This is the body tray of a toy quadcopter, 50,000 a year, dropped and landed outdoors; x runs aft and y sideways from the rotors' middle, z up from the belly. Fixing points from above are (-97, ±19) and (-73, ±19) at z 17 for the arm frame, (-85, ±15.5) at z 22.5 for the main board, and (-30.5, ±21.8) and (30.4, 0) at z 18 for the battery cage; from below, (-113, ±25) and (-48, ±19.5) at z -5.5 for the camera mount, (-64 and -54, ±16) and (-68.5 and -49.5, ±27.4) for the legs, and (-58.9, ±17.3) into the frame. A 70 × 35 × 21 mm battery enters from below at x -9 behind a sliding door locked at (30.4, 0), where 500 g may hang; the arms need the sides clear above z 4 for x below -104.5 and from -72.5 to -33.5, and the canopy's tail tab, with a 3.5 mm hole, hooks on near x 45, z 21.

Nearly every neighbour fixes from straight above or below, so I make one ABS tray that moulds with no slides. Its walls are 1.4 mm and flare 2.5° outward for release.

Most fixing points become posts with a hole for a 2 mm thread-forming screw; the two screws into the frame pass through clearance holes. The frame and board posts are cored from below, so they do not sink the belly.

The arms force the walls down to kerbs 3.6 mm high. That leaves the tail weak, where 500 g pulls 4.9 N. Two bosses at (-30.5, ±21.8), tied to the tail's walls over their whole width, let the cage share that load.

The legs seat in recesses 0.5 mm deep, round spigots 3.6 mm across, so landing shocks do not rest on the screws alone. The floor is thickened above the recesses.

The door's tabs pass notches beside the bay and slide behind nubs 0.3 mm high. Its screw enters a brass insert, because it is undone at every battery change. The canopy hooks on a 2.8 mm peg, stiffened by a tee of webs.

The part in build123d (millimetres):

```python
"""Chassis. Here z counts from the ground under the legs, so the belly lies at z 102; x and y are the brief's."""

import math
from build123d import *

WALL = 1.4
DRAFT = 1
PILOT, CLEAR, HEAD_ROOM, BOSS = 1.6, 2.2, 4.4, 4.2  # for 2 mm thread-forming screws
POST_PILOT = 7.4  # depth of the hole in a post
ARM_Z = 113
ROTOR_X, FRONT_Y, REAR_Y = 140, 142, 131
FRONT_SWEEP, REAR_SWEEP = 101.5, 28  # from the tail direction
FRONT_TUBE = 66
REAR_TUBE = 165
TUBE_IN = 18
TAIL_TOP = 6
TAIL_NEAR, TAIL_FAR, TAIL_SIDE = 28, 42, 7
NECK_X = -58
MARK_D, MARK_DEPTH, MARKS = 1.4, 0.3, {-1: [0], 1: [-1.1, 1.1]}  # one dot for clockwise, two for anticlockwise, on each hub and on the belly by its arm
PLATE_T = 1
UPPER_PLATE_Z, LOWER_PLATE_Z = ARM_Z + TAIL_TOP, ARM_Z - TAIL_TOP - PLATE_T
FLOOR_Z, KERB_Z, CHASSIS_TOP, CHASSIS_FLARE, TAIL_CORNER = 102, 105.6, 126, 2.5, 4
NOSE_X, TAIL_X, BELLY_HALF = -128, 33.5, 31
CHASSIS_PLAN = [(NOSE_X, BELLY_HALF), (-45.5, BELLY_HALF), (-41.5, 23.5), (TAIL_X, 21.5)]
FRAME_POSTS = [(x, y) for x in (-97, -73) for y in (-19, 19)]
MARK_PLACES = [(-121, 27), (-121, 27), (-26, 21.3), (-26, 21.3)]
MOUNT_POSTS, MOUNT_Z = [(-113, -25), (-113, 25), (-48, -19.5), (-48, 19.5)], 96.5
BAY_X, BAY_L, BAY_W = -9, 71, 36
BAY_FRONT = BAY_X - BAY_L / 2
NOTCH_X, NOTCH_HALF, SIGNAL_X = -50.2, 10.2, -53.6  # the floor's notch for the pack's leads, and its slot for those of camera and servo
BAY_SCREW_X, DOOR_INSERT_D, DOOR_INSERT_L, DOOR_BOSS_Z, DOOR_BOSS_HALF, DOOR_LIP_HALF = 30.4, 3, 4, 104.8, 2.3, 16.8
DETENT = 0.3  # a foam pad between battery and door presses the door's tabs down behind nubs of this height
DOOR_TABS = (-39, -14, 16)
DOOR_TAB_L = 4
DOOR_SLIDE = 5.5
CAGE_EAR_Z = UPPER_PLATE_Z + PLATE_T
BRACE_X, BRACE_Y, BRACE_W = -30.5, 21.8, 4.4  # posts at the front of the tail's walls, which the cage ties to the rear sockets
PEG_D = 2.8
PEG_Z = 123
PEG_END = 49.6
PEG_HOLE_X = 47.5
CLIP_HOLE = 1
PEG_WEB_END, PEG_WEB_HALF, PEG_WEB_DEPTH = 43, 5, 9
BOARD_X = -85
BOARD_Z = 124.5
BOARD_SCREW_Y = 15.5
BOARD_RESTS = (-104, -79)
LEG_X = -59
FLANGE_RIM = [(8.5, 12.4, 2), (8.5, 22.4, 1), (12.4, 24, 2), (12.4, 30.6, 2)]  # along the skid, outward, corner radius
RECESS, SPIGOT_D, SPIGOT_L, LEG_SCREWS = 0.5, 3.6, 1.1, [(-5, 16), (5, 16), (-9.5, 27.4), (9.5, 27.4)]
BELLY_SEAT_Z = 104.4
X = Vector(1, 0, 0)
Z = Vector(0, 0, 1)
SUBTRACT = Mode.SUBTRACT
ARMS = [
    ("front left", -1, (-ROTOR_X, -FRONT_Y), -FRONT_SWEEP, FRONT_TUBE, -1, 64),
    ("front right", 1, (-ROTOR_X, FRONT_Y), FRONT_SWEEP, FRONT_TUBE, 1, 60),
    ("rear right", 1, (ROTOR_X, REAR_Y), REAR_SWEEP, REAR_TUBE, -1, 47),
    ("rear left", -1, (ROTOR_X, -REAR_Y), -REAR_SWEEP, REAR_TUBE, 1, 54),
]
SIDES = [arm[1] for arm in ARMS]
PODS = [Pos(*place, ARM_Z) * Rot(Z=way) for _, _, place, way, *_ in ARMS]
TUBES = [pod * Pos(NECK_X + TUBE_IN - arm[4]) for pod, arm in zip(PODS, ARMS)]
SOCKETS = [tube * Pos(TUBE_IN) for tube in TUBES]


def spot(place, x=0, y=0, z=0):
    return (place * Pos(x, y, z)).position


def both_sides(half):
    """The outline of a symmetric piece from the corners of its right half, front to back."""
    return [(x, -y, *more) for x, y, *more in half] + half[::-1]


LOWER_SCREWS = [tuple(spot(s, x, y * side))[:2] for x, y in ((-TAIL_FAR, -TAIL_SIDE), (-TAIL_NEAR, TAIL_SIDE)) for s, side in zip(SOCKETS, SIDES)]
BRACE_POSTS = [(BRACE_X, side * BRACE_Y) for side in (-1, 1)]
BELLY_SCREWS = LOWER_SCREWS[2:4]
CHASSIS_POSTS = [*((x, y, UPPER_PLATE_Z) for x, y in FRAME_POSTS), *((BOARD_X, y, BOARD_Z) for y in (-BOARD_SCREW_Y, BOARD_SCREW_Y)), (BAY_SCREW_X, 0, CAGE_EAR_Z)]
LEG_BOSSES = [(LEG_X + x, side * y) for side in (-1, 1) for x, y in LEG_SCREWS]


def lean(height, draft=DRAFT):
    return abs(height) * math.tan(math.radians(draft))


def peg(at, d, length, way=Z, draft=0.6):
    """A pin, boss or cored hole, d across where it starts; it narrows by the draft (a negative one widens)."""
    plane = Plane(at, z_dir=way)
    return Solid.make_cone(d / 2, d / 2 - lean(length, draft), length, plane) if draft else Solid.make_cylinder(d / 2, length, plane)


def rod(at, d, length, way=Z):
    return peg(at, d, length, way, 0)


def pilot(at, depth, way=Z):
    """The cored hole for a 2 mm thread-forming screw."""
    return peg(at, PILOT + lean(depth, 0.6), depth, way)


def block(x0, x1, y0, y1, z0, z1, draft=0.0, r=0.0):
    """A block of the given plan at z0, which narrows by the draft toward z1; r rounds its corners."""
    ends = []
    for z, d in ((z0, 0), (z1, lean(z1 - z0, draft))):
        rim = Wire.make_polygon([(x0 + d, y0 + d, z), (x1 - d, y0 + d, z), (x1 - d, y1 - d, z), (x0 + d, y1 - d, z)])
        ends.append(rim.fillet_2d(r - d, rim.vertices()) if r else rim)
    return Solid.make_loft(ends, ruled=True) if draft else Solid.extrude(Face(ends[0]), Z * (z1 - z0))


def rib(a, b, thick, z0, z1, draft=0.6):
    """A rib from a to b in plan, thick at z0."""
    run = Vector(b) - Vector(a)
    return Pos(*a) * Rot(Z=math.degrees(math.atan2(run.Y, run.X))) * block(0, run.length, -thick / 2, thick / 2, z0, z1, draft)


def outline(corners, radius=0.0):
    """A sketch through corners (x, y) or (x, y, radius)."""
    with BuildSketch() as sketch:
        with BuildLine():
            if radius or len(corners[0]) > 2:
                FilletPolyline(*[c[:2] for c in corners], radius=[c[2] if len(c) > 2 else radius for c in corners], close=True)
            else:
                Polyline(*corners, close=True)
        make_face()
    return sketch.sketch


def chassis_body(inset=0.0):
    """The tray's outside; with an inset, what lies that far inside it."""
    with BuildPart() as tray:
        with BuildSketch(Plane.XY.offset(FLOOR_Z + inset)) as plan:
            Polygon(*both_sides(CHASSIS_PLAN), align=None)
            fillet(plan.vertices().group_by(Axis.X)[-1], TAIL_CORNER)
            if inset:
                offset(amount=lean(inset, CHASSIS_FLARE) - inset, kind=Kind.INTERSECTION)
        extrude(amount=CHASSIS_TOP - FLOOR_Z + (2 - inset if inset else 0), dir=Z, taper=-CHASSIS_FLARE)
    return tray.part


def arm_windows():
    """Where the chassis walls are cut down to a kerb, to let the arms out, and to a step for the cage's braces."""
    top = CHASSIS_TOP + 3
    sides = [block(x0, x1, *sorted((side * y0, side * 45)), KERB_Z, top, -3) for x0, x1, y0 in ((-140, -104.5, 13), (-72.5, -33.5, 19)) for side in (-1, 1)]
    steps = [block(BRACE_X - BRACE_W, BRACE_X + BRACE_W / 2 + 0.5, y - BRACE_W, y + BRACE_W, CAGE_EAR_Z, top, -3) for _, y in BRACE_POSTS]
    return [*sides, *steps, block(-140, -120, -20, 20, UPPER_PLATE_Z + 3, top)]


def brace_posts():
    """Screw bosses that are tied to the tail's walls over their whole width."""
    half = BRACE_W / 2
    return [block(x - half, x + half, *sorted((y - math.copysign(half, y), 1.5 * y)), FLOOR_Z + WALL - 0.2, CAGE_EAR_Z, 0.6, half - 0.1) for x, y in BRACE_POSTS]


def flange_plan(side=1, grow=0.0):
    """The outline of a leg's flange: x along the skid, y outward."""
    half = [(x + grow, side * (y + (grow if y == FLANGE_RIM[-1][1] else -grow)), r) for x, y, r in FLANGE_RIM]
    return outline([*half, *((-x, y, r) for x, y, r in half[::-1])])


def peg_webs():
    """A tee of webs that stiffens the tail peg."""
    root, half = TAIL_X + 0.2, PEG_D / 2
    flat = extrude(Pos(Z=PEG_Z) * outline(both_sides([(root, PEG_WEB_HALF), (PEG_WEB_END, half - 0.4)])), 0.6, both=True)
    side = extrude(Plane.XZ * outline([(TAIL_X - 1, PEG_Z), (TAIL_X - 1, PEG_Z - PEG_WEB_DEPTH - 1), (PEG_WEB_END, PEG_Z - half + 0.4), (PEG_WEB_END, PEG_Z)]), 2, both=True)
    return [flat, side & rib((root, 0), (PEG_END, 0), 1.3, PEG_Z, PEG_Z - PEG_WEB_DEPTH - 2)]


def tail_rebate():
    """The room in the tail for the door's lip and screw boss."""
    lip = block(TAIL_X - WALL - 0.2, TAIL_X + 3, -DOOR_LIP_HALF - 0.35, DOOR_LIP_HALF + 0.35, FLOOR_Z, DOOR_BOSS_Z + 0.2, 3)
    return lip + block(BAY_SCREW_X - DOOR_BOSS_HALF - 0.3, TAIL_X, -DOOR_BOSS_HALF - 0.3, DOOR_BOSS_HALF + 0.3, FLOOR_Z, DOOR_BOSS_Z, DRAFT)


floor, webs, flange = FLOOR_Z + WALL, peg_webs(), FLANGE_RIM[-1][0] + 0.2
pads = [extrude(Pos(LEG_X, 0, floor - 0.2) * flange_plan(side, 1.2), RECESS + 0.2, dir=Z) & chassis_body(WALL / 2) for side in (-1, 1)]
with BuildPart() as chassis:
    add(chassis_body())
    add(chassis_body(WALL) - peg((BAY_SCREW_X, 0, floor - 1), BOSS + 0.2, CAGE_EAR_Z - floor + 1) - rib((BAY_SCREW_X, 0), (TAIL_X + 3, 0), 1.2, floor - 1, CAGE_EAR_Z), mode=SUBTRACT)
    add([post & chassis_body(WALL / 2) for post in brace_posts()])
    add(arm_windows(), mode=SUBTRACT)
    add(pads)
    for side in (-1, 1):  # recesses for the legs; they run out at the belly's edge
        extrude(Pos(LEG_X, 0, FLOOR_Z) * flange_plan(side, 0.2), RECESS, dir=Z, mode=SUBTRACT)
        add(block(LEG_X - flange, LEG_X + flange, *sorted((side * (BELLY_HALF - 3), side * (BELLY_HALF + 1))), FLOOR_Z, FLOOR_Z + RECESS), mode=SUBTRACT)
    add([peg((x, y, floor), BOSS + 0.2, UPPER_PLATE_Z - floor) for x, y in FRAME_POSTS])
    add([peg((BOARD_X, y, floor), BOSS + 0.3, BOARD_Z - floor) for y in (-BOARD_SCREW_Y, BOARD_SCREW_Y)])
    add([peg((x, 0, floor), 2.8, BOARD_Z - floor) for x in BOARD_RESTS])
    for x, y in LEG_BOSSES:  # these bear under the lower plate, and stand down into the leg's flange
        add([peg((x, y, floor), BOSS - 0.2, LOWER_PLATE_Z - floor), peg((x, y, FLOOR_Z + RECESS), SPIGOT_D, SPIGOT_L, -Z)])
    for side in (-1, 1):
        for (u, v), (x, y) in zip(LEG_SCREWS[:2], LEG_SCREWS[2:]):
            add([rib((LEG_X + u, side * v), (LEG_X + x, side * y), 1.1, floor, KERB_Z), rib((LEG_X + x, side * y), (LEG_X + x, side * (BELLY_HALF - 0.5)), 2.4, floor, KERB_Z)])
    add([peg((x, y, floor), HEAD_ROOM + 2.4, LOWER_PLATE_Z - floor) for x, y in BELLY_SCREWS])
    add(block(BAY_SCREW_X - DOOR_BOSS_HALF - 1.4, TAIL_X - 0.3, -DOOR_BOSS_HALF - 1.4, DOOR_BOSS_HALF + 1.4, floor, DOOR_BOSS_Z + WALL, DRAFT))
    add(peg((BAY_SCREW_X, 0, floor), 2 * DOOR_INSERT_D, DOOR_BOSS_Z + DOOR_INSERT_L - floor))
    add(tail_rebate(), mode=SUBTRACT)
    add([peg((x, y, FLOOR_Z), BOSS + 0.2, FLOOR_Z - MOUNT_Z, -Z) for x, y in MOUNT_POSTS])
    add([rod((TAIL_X, 0, PEG_Z), PEG_D, PEG_END - TAIL_X, X), *webs])  # the canopy's tail peg
    add(rod((PEG_HOLE_X, 0, PEG_Z - 2), CLIP_HOLE, 4), mode=SUBTRACT)
    add([pilot((x, y, top), POST_PILOT, -Z) for x, y, top in CHASSIS_POSTS], mode=SUBTRACT)
    add([pilot((x, y, CAGE_EAR_Z), POST_PILOT, -Z) for x, y in BRACE_POSTS], mode=SUBTRACT)
    add([peg((x, y, FLOOR_Z), 2.4, top - POST_PILOT - FLOOR_Z) for x, y, top in CHASSIS_POSTS[:-1]], mode=SUBTRACT)  # the posts are cored from below
    add([*(pilot((x, y, MOUNT_Z), POST_PILOT) for x, y in MOUNT_POSTS), *(pilot((x, y, FLOOR_Z + RECESS - SPIGOT_L), 5) for x, y in LEG_BOSSES)], mode=SUBTRACT)
    add([hole for x, y in BELLY_SCREWS for hole in (rod((x, y, FLOOR_Z), HEAD_ROOM, BELLY_SEAT_Z - FLOOR_Z), rod((x, y, FLOOR_Z), CLEAR, 5))], mode=SUBTRACT)
    add([rod((BAY_SCREW_X, 0, DOOR_BOSS_Z), DOOR_INSERT_D, DOOR_INSERT_L), peg((BAY_SCREW_X, 0, DOOR_BOSS_Z), 2.4, 6.2)], mode=SUBTRACT)  # for an M2 heat-set insert
    with BuildSketch(Plane.XZ):  # detent nubs
        with Locations(*[(x + DOOR_TAB_L / 2 + 0.6, floor) for x in DOOR_TABS]):
            Trapezoid(1.1, DETENT, 35, align=(Align.CENTER, Align.MIN))
    extrude(amount=BAY_W / 2 + 1.3, both=True)
    with BuildSketch(Plane.XY.offset(FLOOR_Z)):
        with Locations((BAY_X, 0)):
            RectangleRounded(BAY_L, BAY_W, 0.5)
        with Locations((BAY_FRONT, 0)):
            RectangleRounded(2 * (BAY_FRONT - NOTCH_X), 2 * NOTCH_HALF, 1.5)
        with Locations(*[(x + DOOR_SLIDE, 0) for x in DOOR_TABS]):
            Rectangle(DOOR_TAB_L + 0.6, BAY_W + 3.2)
        with Locations((SIGNAL_X, 0)):
            RectangleRounded(3.6, 18, 1.2)
    extrude(amount=WALL + DETENT, mode=SUBTRACT)
    add([rod((x + u, arm[1] * y, FLOOR_Z), MARK_D, MARK_DEPTH) for arm, (x, y) in zip(ARMS, MARK_PLACES) for u in MARKS[arm[5]]], mode=SUBTRACT)

result = chassis.part
```
